- A row of gripper fingers swings on this shaft, 45° out and back at every pick, about 450 picks an hour.
- Datum: the shaft's middle.
- Two bearing blocks at ±120 mm, with 3/4 inch (19.05 mm) inserts that grip the shaft by M5 set screws.
- Two levers outside them, centred at ±140.6 mm and 9.53 mm thick, with 19.08 mm bores and M5 set screws. The finger row ties the levers together, so the shaft passes on no torque.
- Load at one lever: up to 1.9 kN across the shaft.
- It must slide in endways through all four bores.
- 1,200 a year.

Ground, hardened shafting comes at exactly 19.05 mm, so the bearing inserts and levers fit without any turning. What remains is to saw it and chamfer both ends by 1 mm, so that it enters four bores in a row.

The load sits 20.6 mm outside its bearing. It bends the shaft with 1,900 × 20.6 = 39 N m, which on 679 mm³ is 58 MPa, far below what this steel bears.

At 296 mm it stands 2.6 mm out of each lever, so the levers have their whole bore on it.

There are no flats, grooves or shoulders. The set screws hold it endways, and since it carries no torque they have little else to do. A plain shaft can also be drawn out from either end when a row is changed.

CAD program (CadQuery, mm):

```python
"""Finger shaft."""

import cadquery as cq

SHAFT_D = 19.05
SHAFT_LENGTH = 296
CHAMFER = 1

result = (
    cq.Workplane("XY")
    .circle(SHAFT_D / 2)
    .extrude(SHAFT_LENGTH / 2, both=True)
    .faces("|Z")
    .edges()
    .chamfer(CHAMFER)
)
```
